Where a servo motor's power leads leave its flat back, they need a cover that turns them into one cable. Take the lower lead hole as origin, with x sideways and z toward the motor's front.

The other lead hole is at z 9.1. An earth screw with its ring terminal sits at x −5.7, z 8.7 and stands 3.5 high. Six cores of Ø1.5 come together here and may not bend tighter than 4.6 mm. The cable is Ø6.5 and leaves toward −x at z 1, 5.6 above the back. A tug on it must not reach the cores. M2 threads wait at x −8.3 and 6, z −9.7, and at x ±8.3, z 15.7; they run through into the motor. At z 18 the back steps up by 0.4. A motor screw with a Ø7 head goes in along z at x −16.3, its axis 3.3 below the back. Another outlet begins at z −12.9. Its Ø4.5 cable comes toward this cover at x 0, 4.3 above the back, and needs room to bend away. The room above the back is 13 mm. The motor is to reach IP54. Number: 5,000 a year.

I mould it in PBT-GF30 V0, as a box 17.2 × 19.4 and 11.2 deep with 1.2 mm walls. That gives the cores room for their bends and stays inside the 13 mm.

A nozzle on the −x side holds a rubber bush in a Ø8.5 seat, 4 deep, which seals the jacket. Behind it the hole narrows to Ø6.7. A Ø7.8 ferrule crimped on the jacket can't pass, so a tug ends in the wall. A slide forms this bore.

The flange carries four M2 screws, with threadlocker to seal their threads, which lie outside the gasket. It is 2.4 thick, of which 0.8 is a recess for a 1 mm gasket: the flange then meets metal with the rubber squeezed by 20%. It ends at z −12.1, short of the other outlet, and at z 17.9, short of the step. The box's lower outer edge is rounded by 8 mm, which leaves the other outlet's cable room to bend. Walls have 1° of draft, so the part leaves the mould from its seat. The lower wall leans too, inside and out: upright, its first 3.2 mm from the back would scrape along the mould.

The model, in FreeCAD:

```python
"""Power outlet. It sits on the motor's back at y = 0, and y points outward; the lower lead hole lies at x = 0, z = 36.5."""

import math
import FreeCAD as App
import Part
from FreeCAD import Vector

DRAFT = 0.5  # of the bush's seat, which the slide forms
CLEAR = {2: 2.4, 2.5: 2.9, 3: 3.4, 4: 4.5}
GASKET_T = 1
OUTLET_WALL = 1.2
OUTLET_FLANGE_T = 1.6
OUTLET_DRAFT = 1
RECESS_PLAY, POWER_RECESS = 0.1, 0.8 * GASKET_T  # the gasket lies in a recess and is squeezed by 20%
OUTLET_EDGE = 0.5
POWER_X, POWER_W, POWER_Y, POWER_Z, POWER_ROUND = -1.4, 17.2, 11.2, (29.5, 49.2), 8
POWER_FLANGE, POWER_FLANGE_T = ((-11.6, 24.4), (8.7, 24.4), (11, 54.4), (-11.6, 54.4)), POWER_RECESS + OUTLET_FLANGE_T
POWER_SCREWS = ((-8.3, 26.8), (6, 26.8), (8.3, 52.2), (-8.3, 52.2))
POWER_OPENING, POWER_WEB = (POWER_X, POWER_W - 2 * OUTLET_WALL, POWER_Z[0] + OUTLET_WALL, POWER_Z[1] - OUTLET_WALL), 1.7
POWER_NOZZLE_X, POWER_CABLE_Z, POWER_BUSH = -14.5, 37.5, (8.5, 4)  # the nozzle ends short of the motor screw's axis
POWER_FERRULE = (7.8, 2.5, 5.9)
POWER_MOUTH = Vector(POWER_NOZZLE_X, POWER_Y / 2, POWER_CABLE_Z)
POWER_D = 6.5


def lean(depth, angle=DRAFT):
    return depth * math.tan(math.radians(angle))


def rounded_outline(points, radius, y=0, inset=0):
    """A polygon with rounded corners, parallel to the back; its (x, z) points run anticlockwise."""
    corners = [Vector(x, y, z) for x, z in points]
    arcs = []
    for i, corner in enumerate(corners):
        before = (corner - corners[i - 1]).normalize()
        after = (corners[(i + 1) % len(corners)] - corner).normalize()
        first = Vector(before.z, 0, -before.x)
        last = Vector(after.z, 0, -after.x)
        middle = (first + last).normalize()
        centre = corner - middle * (radius / middle.dot(first))
        arcs.append([centre + normal * (radius - inset) for normal in (first, middle, last)])
    edges = []
    for i, (start, middle, end) in enumerate(arcs):
        edges.append(Part.Arc(start, middle, end).toShape())
        edges.append(Part.LineSegment(end, arcs[(i + 1) % len(arcs)][0]).toShape())
    return Part.Wire(edges)


def drafted(points, radius, depth):
    """A drafted plate with rounded corners that stands on the flat back."""
    foot = rounded_outline(points, radius)
    top = rounded_outline(points, radius, depth, lean(depth, OUTLET_DRAFT))
    return Part.makeLoft([foot, top], True, True)


def outlet_block(x, width, low, high, depth, radius=1):
    """A drafted block that stands on the flat back; y is its depth."""
    left, right = x - width / 2, x + width / 2
    return drafted([(left, low), (right, low), (right, high), (left, high)], radius, depth)


def looks_outward(face):
    u0, u1, v0, v1 = face.ParameterRange
    return face.normalAt((u0 + u1) / 2, (v0 + v1) / 2).y > 0.1


def crown(block):
    """The edges round a block's faces that look away from the back."""
    faces = [face for face in block.Faces if looks_outward(face)]
    edges = [edge for face in faces for edge in face.Edges]
    return [edge for edge in edges if sum(edge.isSame(other) for other in edges) == 1]


def nozzle(mouth, width, length):
    """A round-topped boss on the flat back, along x from its mouth."""
    x, height, z = mouth
    r = width / 2
    foot = r + lean(height, OUTLET_DRAFT)
    left, right = Vector(x, height, z - r), Vector(x, height, z + r)
    sides = Part.makePolygon([left, Vector(x, 0, z - foot), Vector(x, 0, z + foot), right])
    top = Part.Arc(right, Vector(x, height + r, z), left).toShape()
    return Part.Face(Part.Wire(sides.Edges + [top])).extrude(Vector(length, 0, 0))


def bush_bore(mouth, bush, cable, ferrule):
    """The tapered seat of the cable's bush, run on past the mouth, and the cable's way on through the wall."""
    d, length = bush
    seat = mouth + Vector(length, 0, 0)
    cone = Part.makeCone(d / 2 - lean(length), d / 2 + lean(2 * length), 3 * length, seat, Vector(-1, 0, 0))
    way = Part.makeCylinder(cable / 2 + 0.1, ferrule[2] + 0.3 - length, seat, Vector(1, 0, 0))
    return cone.fuse(way)


def power_bore():
    return bush_bore(POWER_MOUTH, POWER_BUSH, POWER_D, POWER_FERRULE)


def power_box(inset=0):
    low, high, depth = POWER_Z[0] + inset, POWER_Z[1] - inset, POWER_Y - inset
    block = outlet_block(POWER_X, POWER_W - 2 * inset, low, high, depth)
    foot, end = low + 0.3, depth + 0.02
    points = [(0, foot), (end, foot + lean(end, OUTLET_DRAFT)), (end, high + 0.3), (0, high + 0.3)]  # the lower wall leans too
    profile = Part.makePolygon([Vector(-POWER_W, y, z) for y, z in points + points[:1]])
    side = Part.Face(profile).extrude(Vector(2 * POWER_W, 0, 0))
    corner = [
        e for e in side.Edges
        if abs(e.CenterOfMass.x) < 0.01 and e.CenterOfMass.y > depth and e.CenterOfMass.z < high
    ]
    side = side.makeFillet(POWER_ROUND - inset, corner)
    box = block.common(side).Solids[0]
    return box.makeFillet(OUTLET_EDGE, crown(box))


def power_room():
    """The chamber of the cores, and the gasket's recess round it."""
    x, width, low, high = POWER_OPENING
    web = POWER_WEB + RECESS_PLAY
    recess = outlet_block(x, width + 2 * web, low - web, high + web, POWER_RECESS, 1 + web)
    return power_box(OUTLET_WALL).fuse(recess).removeSplitter()


flange = drafted(POWER_FLANGE, 2, POWER_FLANGE_T)
outlet = power_box().fuse(flange).removeSplitter()
outlet = outlet.fuse(nozzle(POWER_MOUTH, POWER_Y - 0.3, POWER_FERRULE[2] - 0.4)).removeSplitter()
outlet = outlet.cut(power_room()).cut(power_bore())
for x, z in POWER_SCREWS:
    outlet = outlet.cut(Part.makeCylinder(CLEAR[2] / 2, POWER_Y, Vector(x, 0, z), Vector(0, 1, 0)))

result = outlet.removeSplitter()
Part.show(result)
```
